Lid between the gear housing and the outer tube of an electric screw actuator. Z runs up the screw from the gear housing's top face.

- Gear housing: 150 mm bore; six M8 screws on 170 mm, first at 30°. Oil inside. A bevel wheel rises to Z −8, 84 mm across.
- The 40 mm screw's guide bearing, 72 × 19 mm, ends at Z 22; it runs in grease. Below it, from Z −5, a 72 × 7 mm seal.
- A crush tube, 94/66 mm, stands at Z 33.
- Outer tube: 100 mm bore, seated at Z 71; six M8 screws on 128 mm, first at 30°, 16 mm deep.
- An M12 × 1.5 vent for the gear room, an M6 grease nipple, and M6 threads for cable clips at ±135° on 172 mm.

An overrun puts 100 kN on the crush tube, or the same as a pull from the outer tube. Thirty a year.

Everything here is round about the screw, so I turn it from 6061-T6 bar. Spigot, bearing seat and seal seat come from one chucking, which keeps them true to each other.

The spigot is 149.88 mm with an O-ring groove, and is hollowed to 128 mm up to Z −6, 2 mm clear of the bevel wheel. One 71.96 mm bore takes both seal and bearing. It is 0.04 mm tight, so the ring stays put when the aluminium warms. Above it, a 62 mm room 6 mm high holds grease, fed by a drilling from the nipple.

The crush tube stands in a 94.4 mm pocket. Its inside, 66 mm, is wider than the grease room, so at least 11 mm of metal lies under it, crossed only by the grease drilling and loaded with 28 MPa.

On a pull, each M8 carries 17 kN, so the upper threads are 19 mm deep. The 148 mm neck leaves room for the screw heads on the 190 mm flange. An upright 7 mm drilling outside the pocket joins the oil room to the vent.

CAD program (CadQuery, mm):

```python
"""Thrust housing. Lid of the gear housing, with the screw's guide bearing, its seal and the pocket of the lower crush tube."""

import cadquery as cq

PITCH = {4: 0.7, 6: 1, 8: 1.25, 10: 1.5, 12: 1.75, 16: 2}  # ISO 261 coarse
CLEAR = {4: 4.5, 6: 6.6, 8: 9, 10: 11, 12: 13.5}  # ISO 273 medium

LID_PLAY = 0.12
LEAD_IN = 1
GROOVE_W = 3
GROOVE_DEPTH = 1.5
NIPPLE_D, NIPPLE_L, GREASE_WAY = 6, 6, 5

CASE_HALF = 66
BEARING_D = 72
BEARING_W = 19
BEARING_LIP = 62
ROLLER_SEAT = BEARING_D - 0.04
HUB_TOP = 69
TOP_BORE = 150
NECK_D = 148
FLANGE_D = 190
FLANGE_T = 12
FLANGE_PCD = 170
TUBE_PCD = 128
SPIGOT_L = 12
PLUG_SEAT = (19, 1.5)  # DIN 908 M12 x 1.5
THRUST_L = 71
THRUST_GROOVE = -5
THRUST_HOLLOW_D = 128
THRUST_HOLLOW_Z = -6
THRUST_TOP, THRUST_SEAT, GREASE_ROOM_H, CRUSH_Z = THRUST_L + 8, HUB_TOP + BEARING_W - CASE_HALF, 6, 33
TUBE_BORE = 100
LOW_CRUSH = (94, 66)
SCREW_BORE = 42
CLIP_PCD = 172
CLIP_ANGLE = 135
VENT_Z, VENT_R = 27, 56

spigot_r = (TOP_BORE - LID_PLAY) / 2
flange_r = FLANGE_D / 2
neck_r = NECK_D / 2
collar_r = (TUBE_BORE - LID_PLAY) / 2
pocket_r = (LOW_CRUSH[0] + 0.4) / 2

# Turned body: up the outside, then down the inside
lid = (
    cq.Workplane("XZ")
    .moveTo(THRUST_HOLLOW_D / 2, -SPIGOT_L)
    .lineTo(spigot_r - LEAD_IN, -SPIGOT_L)
    .lineTo(spigot_r, -SPIGOT_L + LEAD_IN)
    .lineTo(spigot_r, 0)
    .lineTo(flange_r - 0.5, 0)
    .lineTo(flange_r, 0.5)
    .lineTo(flange_r, FLANGE_T - 1.5)
    .lineTo(flange_r - 1.5, FLANGE_T)
    .lineTo(neck_r + 3, FLANGE_T)
    .tangentArcPoint((-3, 3))
    .lineTo(neck_r, THRUST_L - 0.5)
    .lineTo(neck_r - 0.5, THRUST_L)
    .lineTo(collar_r, THRUST_L)
    .lineTo(collar_r, THRUST_TOP - LEAD_IN)
    .lineTo(collar_r - LEAD_IN, THRUST_TOP)
    .lineTo(pocket_r + 0.5, THRUST_TOP)
    .lineTo(pocket_r, THRUST_TOP - 0.5)
    .lineTo(pocket_r, CRUSH_Z)
    .lineTo(SCREW_BORE / 2, CRUSH_Z)
    .lineTo(SCREW_BORE / 2, THRUST_SEAT + GREASE_ROOM_H)
    .lineTo(BEARING_LIP / 2, THRUST_SEAT + GREASE_ROOM_H)
    .lineTo(BEARING_LIP / 2, THRUST_SEAT)
    .lineTo(ROLLER_SEAT / 2, THRUST_SEAT)
    .lineTo(ROLLER_SEAT / 2, THRUST_HOLLOW_Z + LEAD_IN)
    .lineTo(ROLLER_SEAT / 2 + LEAD_IN, THRUST_HOLLOW_Z)
    .lineTo(THRUST_HOLLOW_D / 2, THRUST_HOLLOW_Z)
    .close()
    .revolve(360, (0, 0), (0, 1))
)

# O-ring groove of the spigot
groove = (
    cq.Workplane("XY", origin=(0, 0, THRUST_GROOVE - GROOVE_W / 2))
    .circle((TOP_BORE + 1) / 2)
    .circle(TOP_BORE / 2 - GROOVE_DEPTH)
    .extrude(GROOVE_W)
)
lid = lid.cut(groove)

# Flange screws and clip taps
flange_top = cq.Workplane("XY", origin=(0, 0, FLANGE_T))
lid = lid.copyWorkplane(flange_top).polarArray(FLANGE_PCD / 2, 30, 360, 6).hole(CLEAR[8], FLANGE_T)
lid = lid.copyWorkplane(flange_top).polarArray(CLIP_PCD / 2, -CLIP_ANGLE, 2 * CLIP_ANGLE, 2).hole(6, FLANGE_T)

# M8 taps for the tube; a blind thread has its core hole three pitches deeper
lid = (
    lid.copyWorkplane(cq.Workplane("XY", origin=(0, 0, THRUST_L)))
    .polarArray(TUBE_PCD / 2, 30, 360, 6)
    .cboreHole(8 - PITCH[8], 8, 19, 19 + 3 * PITCH[8])
)

# Vent tap M12 x 1.5, also the filler, and the way up to it
vent_mouth = cq.Workplane("YZ", origin=(neck_r, 0, VENT_Z))
lid = lid.copyWorkplane(vent_mouth).pushPoints([(0, 0)]).cboreHole(12 - 1.5, 12, 14, 14 + 3 * 1.5)
lid = lid.copyWorkplane(vent_mouth).pushPoints([(0, 0)]).hole(*PLUG_SEAT)
vent_way = (
    cq.Workplane("XY", origin=(VENT_R, 0, THRUST_HOLLOW_Z))
    .circle(7 / 2)
    .extrude(VENT_Z - THRUST_HOLLOW_Z + 8)
)
lid = lid.cut(vent_way)

# Grease nipple, sunk by 1: the guide bearing runs in grease, above the seal
grease_mouth = cq.Workplane("XZ", origin=(0, -neck_r, THRUST_SEAT + GREASE_ROOM_H / 2 + 1))
lid = (
    lid.copyWorkplane(grease_mouth)
    .pushPoints([(0, 0)])
    .cboreHole(GREASE_WAY, NIPPLE_D, 1 + NIPPLE_L + 2, (NECK_D - BEARING_LIP) / 2 + 2)
)
lid = lid.copyWorkplane(grease_mouth).pushPoints([(0, 0)]).hole(12, 1)

result = lid
```
